Design the funnel that rests in the ear canal, 7 to 8 mm wide, while a 3 mm probe travels through it. Take z from the instrument's front face, positive toward the ear. The probe's tip moves from z 14 to z 36. Behind the face a collar has a plain 9.35 mm bore from z -0.5 to z -9; two screw heads begin 9 mm from the axis. A 1.2 mm duct in the collar brings test tones in at z -4.6, from below. A 0.6 mm vent in the collar's top, at z -4.25, must keep the ear at room pressure as the probe moves. The tones must reach the ear round the probe without leaking backward, and earwax must not reach the duct.

A protective sleeve for the probe, 5.2 mm outside, is glued in at the back with its front end at z -7.6. The funnel is pulled off by hand after each patient and immersed. Each of the 10 instruments a year takes one.

Skin contact, inner ducts and ten pieces a year point to biocompatible resin, printed in one piece. The cone narrows from 10 mm to 5.5 mm at z 21, so it seats 3.9 mm deep in a 7 mm canal. Its mouth is 4 mm wide, which leaves 0.5 mm round the probe for the sound and a wall of 0.75 mm; the outer edge is rounded by 0.5 mm.

A 9.1 mm spigot plugs into the collar. Two grooves with 7 mm roots take 7 x 1.5 mm O-rings, squeezed by (1.5 - 1.175) / 1.5 = 22%, one on each side of the duct. Between them a groove 1 mm wide collects the sound, whichever way the funnel is turned, and leads it inward through a seat for a renewable wax guard. The ear's air takes the same way to the vent, so a fresh guard goes in at each cleaning.

A 4.5 mm seat inside holds a 3 x 1 mm ring, which wipes the probe and closes the sound's way at the back. The sleeve's front end keeps it there. The base is 17.5 mm across and clears the screw heads by 0.25 mm; its chamfer lets a fingernail under.

The part in CadQuery (millimetres):

```python
"""Speculum. Origin on the shell's front face, +Z toward the ear. Its spigot plugs into the collar, and carries the wiper and the sleeve."""

import cadquery as cq

PRINT_PLAY = 0.25
SPECULUM_D, SPECULUM_RIM, SPECULUM_WAIST, SPECULUM_CONE, SPECULUM_TIP, SPECULUM_L = 17.5, 2, (11.5, 9), 10, 5.5, 21
SPIGOT_D, SPIGOT_L, SPIGOT_TAPER, NAIL_GRIP = 9.1, 11, 2, 0.5  # a fingernail gets under the base's chamfer
O_RING_BORE = 7
O_RING_GROOVE = 2
O_RING_ZS = (-2.2, -7)
SEAL_GROOVE = 1.4
WIPER_Z, WIPER_SEAT, WIPER_LIP = -6.9, 4.5, (3.5, 0.6)  # a 3 x 1 mm ring in the spigot, squeezed by 25%, wipes the probe and shuts the sound chamber at the back
SLEEVE_D = 5.2
SLEEVE_START = SEAL_GROOVE / 2 - WIPER_Z
SOUND_Z = -4.6
SOUND_GROOVE = (7.8, 1)
SOUND_BORE = 4.2
TIP_BORE = 4
GUARD_L = 1
GUARD_SEAT = 1.55
GUARD_WAY = 0.8


def bore(at, way, d, length):
    """A hole from a point along a direction."""
    return cq.Workplane(cq.Plane(origin=at, normal=way)).circle(d / 2).extrude(length)


def guard_seat(at, way):
    """The seat of a wax guard, from its floor outward, and the sound's way on to the bore."""
    inward = cq.Vector(*way) * -1
    cone = cq.Solid.makeCone(GUARD_SEAT / 2, 0, 0.3 * GUARD_SEAT, cq.Vector(*at), inward)
    return (
        bore(at, way, GUARD_SEAT, 3 * GUARD_L)
        .union(cq.Workplane(obj=cone))
        .union(bore(at, inward.toTuple(), GUARD_WAY, 1.5 * GUARD_L))
    )


def ring_grooves(root_d, wide, zs):
    """Grooves round the Z axis, down to that diameter."""
    return (
        cq.Workplane("XZ")
        .pushPoints([(root_d, z) for z in zs])
        .rect(root_d, wide)
        .revolve(360, (0, 0), (0, 1))
    )


SPECULUM_GUARD_AT = SOUND_GROOVE[0] / 2 - GUARD_L

r, (waist_d, waist_z), spigot, (lip_d, lip_l) = SPECULUM_D / 2, SPECULUM_WAIST, SPIGOT_D / 2, WIPER_LIP
speculum = (
    cq.Workplane("XZ")
    .polyline([
        (waist_d / 2, waist_z), (SPECULUM_CONE / 2, waist_z + 0.4), (SPECULUM_TIP / 2, SPECULUM_L), (TIP_BORE / 2, SPECULUM_L), (SOUND_BORE / 2 + 0.4, waist_z),
        (SOUND_BORE / 2, SOUND_Z + 1), (SOUND_BORE / 2, SOUND_Z - 0.6), (lip_d / 2, WIPER_Z + SEAL_GROOVE / 2 + lip_l), (lip_d / 2, -SPIGOT_L), (O_RING_BORE / 2, -SPIGOT_L),
        (spigot, SPIGOT_TAPER - SPIGOT_L), (spigot, 0), (r - NAIL_GRIP, 0), (r, NAIL_GRIP), (r, SPECULUM_RIM),
    ])
    .radiusArc((waist_d / 2, waist_z), 20)
    .close()
    .revolve(360, (0, 0), (0, 1))
    .faces(">Z").edges(cq.selectors.RadiusNthSelector(-1)).fillet(0.5)
    .cut(ring_grooves(O_RING_BORE, O_RING_GROOVE, O_RING_ZS))
    .cut(ring_grooves(*SOUND_GROOVE, [SOUND_Z]))
    .cut(bore((0, 0, -SPIGOT_L), (0, 0, 1), SLEEVE_D + PRINT_PLAY, SPIGOT_L - SLEEVE_START))
    .cut(bore((0, 0, -SLEEVE_START), (0, 0, 1), WIPER_SEAT, SEAL_GROOVE))
    .cut(guard_seat((0, -SPECULUM_GUARD_AT, SOUND_Z), (0, -1, 0)))
)

result = speculum
```
